Job: carry a servo and, above it, the guide frame of a drone's gripper. Datum: the centre of the aircraft's deck, x right, y rear, z up.

- Deck: M2 screws from below at (±8, ±22).
- Servo: body 40.4 mm along x and 20 high, centred at x = 0, z = 18, reaching back to y = 19.2. Its ears rest on faces at y = -7.5, with M3 screws at x = ±24.75, z = 13 and 23. It slides in from the front, with its lead already standing out of its left end at z = 18.
- Guide frame: underside at z = 31, M2 screws at x = ±24.75, y = -3.8 and 10, and 3.1 mm locating holes at y = 3.
- A camera bracket under the front reaches z = 3.6.

The servo stalls at 1.47 N m about y. The aircraft, 5 N, hangs from this part. Outdoors; ten a year.

Stall torque is the real load: 1470/49.5 = 30 N between the two pairs of ear screws, reversing with every grip. Threads formed in resin would wear or crack, so every screw draws on a nut held in a slot.

Two walls, 8.5 mm thick and 21 mm deep, take the ears at the front and the frame on top. They stand 41 mm apart, which leaves the servo 0.3 mm at each end. A notch 3.6 mm deep along the left wall lets the lead pass as the servo slides in. Tapered pegs on the walls locate the frame.

The floor is a diamond, 3 mm thick and thinned to 1.8 mm from below. Four feet lift it to z = 4, above the camera bracket, and ribs lead from them toward the walls.

Resin printing gives the nut slots their shape without machining. The part is printed feet down, so that supports mark only its underside.

The model, in CadQuery:

```python
"""Gripper base. A diamond on four feet, with two walls that take the servo's ears and carry the guide frame."""

import cadquery as cq
from math import atan2, degrees, hypot, sqrt

CORNERS = [(1, -1), (1, 1), (-1, 1), (-1, -1)]  # front right, rear right, rear left, front left
CLEAR = {1.6: 1.9, 2: 2.4, 2.2: 2.6, 3: 3.4}
NUT = {1.6: (3.2, 1.3), 2: (4, 1.6), 3: (5.5, 2.4)}  # across flats, height
NUT_PLAY = 0.1
FOOT_SCREWS = [(sx * 8, sy * 22) for sx, sy in CORNERS]
SERVO_HOLES = (49.5, 10)
SERVO_Y = -7.5
SERVO_Z = 18
SERVO_NOTCH = (3.6, 6)
SERVO_NUT_Y = SERVO_Y + 3
SERVO_SCREWS = [(sx * SERVO_HOLES[0] / 2, SERVO_Z + sz * SERVO_HOLES[1] / 2) for sx, sz in CORNERS]
BASE_X, BASE_Y, BASE_Z, BASE_T = 53, 41, 4, 3
BASE_HOLES = [(43, 0), (-43, 0), (0, 31), (0, -31)]
FOOT_D, FOOT_NUT_Z = 8.4, 2.2
WALL_X, WALL_REAR = (20.5, 29), 13.5
FRAME_Z = 31
FRAME_SCREWS = [(s * SERVO_HOLES[0] / 2, y) for s in (1, -1) for y in (-3.8, 10)]
FRAME_NUT_Z = FRAME_Z - 1.8
FRAME_PEGS = [(s * SERVO_HOLES[0] / 2, 3) for s in (1, -1)]


def bore(start, way, d, depth, lead_in):
    """A flat-bottomed hole from a point along a direction, with a chamfer at its mouth."""
    hole = cq.Workplane(obj=cq.Solid.makeCylinder(d / 2, depth, cq.Vector(*start), cq.Vector(*way)))
    return hole.union(
        cq.Workplane(obj=cq.Solid.makeCone(d / 2 + lead_in, d / 2, lead_in, cq.Vector(*start), cq.Vector(*way)))
    )


def nut_slot(d, seat, axis, way, length):
    """A slot that takes a nut from the side and keeps it from turning. The nut bears at seat, stands along axis, and comes in from way."""
    flats, height = (size + NUT_PLAY for size in NUT[d])
    corner = flats / sqrt(3)
    outline = [(-corner, 0), (-corner / 2, -flats / 2), (length, -flats / 2), (length, flats / 2), (-corner / 2, flats / 2)]
    return cq.Workplane(cq.Plane(origin=seat, xDir=way, normal=axis)).polyline(outline).close().extrude(height)


top = BASE_Z + BASE_T
base = (
    cq.Workplane("XY", origin=(0, 0, BASE_Z))
    .polyline([(BASE_X, 0), (0, BASE_Y), (-BASE_X, 0), (0, -BASE_Y)])
    .close()
    .extrude(BASE_T)
    .edges("|Z")
    .fillet(4)
    .faces(">Z")
    .edges()
    .fillet(0.6)
)
base = base.cut(  # lightened from below
    cq.Workplane("XY", origin=(0, 0, BASE_Z))
    .polyline([(BASE_X - 14, 0), (0, BASE_Y - 13), (14 - BASE_X, 0), (0, 13 - BASE_Y)])
    .close()
    .extrude(1.2)
)
base = base.union(cq.Workplane("XY").pushPoints(FOOT_SCREWS).circle(FOOT_D / 2).extrude(BASE_Z + 1.5))

# ribs from the feet to the walls
for (sx, sy), (x, y) in zip(CORNERS, FOOT_SCREWS):
    end_x, end_y = sx * 27, sy * 11.5
    base = base.union(
        cq.Workplane("XY")
        .center((x + end_x) / 2, (y + end_y) / 2)
        .slot2D(hypot(end_x - x, end_y - y) + 3.4, 3.4, degrees(atan2(end_y - y, end_x - x)))
        .extrude(BASE_Z + 1.5)
    )

for s in (1, -1):
    base = base.union(
        cq.Workplane("XZ", origin=(0, SERVO_Y, 0))
        .moveTo(s * (WALL_X[1] + 3), top)
        .lineTo(s * WALL_X[0], top)
        .lineTo(s * WALL_X[0], FRAME_Z)
        .lineTo(s * WALL_X[1], FRAME_Z)
        .lineTo(s * WALL_X[1], top + 3)
        .tangentArcPoint((s * (WALL_X[1] + 3), top), relative=False)
        .close()
        .extrude(-(WALL_REAR - SERVO_Y))
    )
base = base.cut(cq.Workplane("XY").box(2 * WALL_X[1], 8, 12).edges("|X").fillet(1).translate((0, 4, 20.5)))

for x, y in FRAME_PEGS:
    base = base.union(cq.Workplane(obj=cq.Solid.makeCone(1.4, 1.1, 2, cq.Vector(x, y, FRAME_Z), cq.Vector(0, 0, 1))))

base = base.cut(  # lets the servo slide in and out with its lead
    cq.Workplane("XY")
    .box(2 * SERVO_NOTCH[0], WALL_REAR - SERVO_Y, SERVO_NOTCH[1], centered=(True, False, True))
    .edges("|Y")
    .fillet(2)
    .translate((-WALL_X[0], SERVO_Y, SERVO_Z))
)

# No thread is formed in the resin: every screw draws on a nut in a slot
for x, z in SERVO_SCREWS:
    base = base.cut(bore((x, SERVO_Y, z), (0, 1, 0), CLEAR[3], 8, 0.3))
    base = base.cut(nut_slot(3, (x, SERVO_NUT_Y, z), (0, 1, 0), (-x, 0, 0), 6))
for x, y in FRAME_SCREWS:
    base = base.cut(bore((x, y, FRAME_Z), (0, 0, -1), CLEAR[2], 7, 0.3))
    base = base.cut(nut_slot(2, (x, y, FRAME_NUT_Z), (0, 0, -1), (-x, 0, 0), 6))
for x, y in FOOT_SCREWS:
    base = base.cut(bore((x, y, 0), (0, 0, 1), CLEAR[2], top - 1.4, 0.3))
    base = base.cut(nut_slot(2, (x, y, FOOT_NUT_Z), (0, 0, 1), (0, y, 0), FOOT_D / 2 + 1))
base = base.cut(cq.Workplane("XY", origin=(0, 0, top)).pushPoints(BASE_HOLES).circle(1).extrude(-BASE_T))

result = base
```
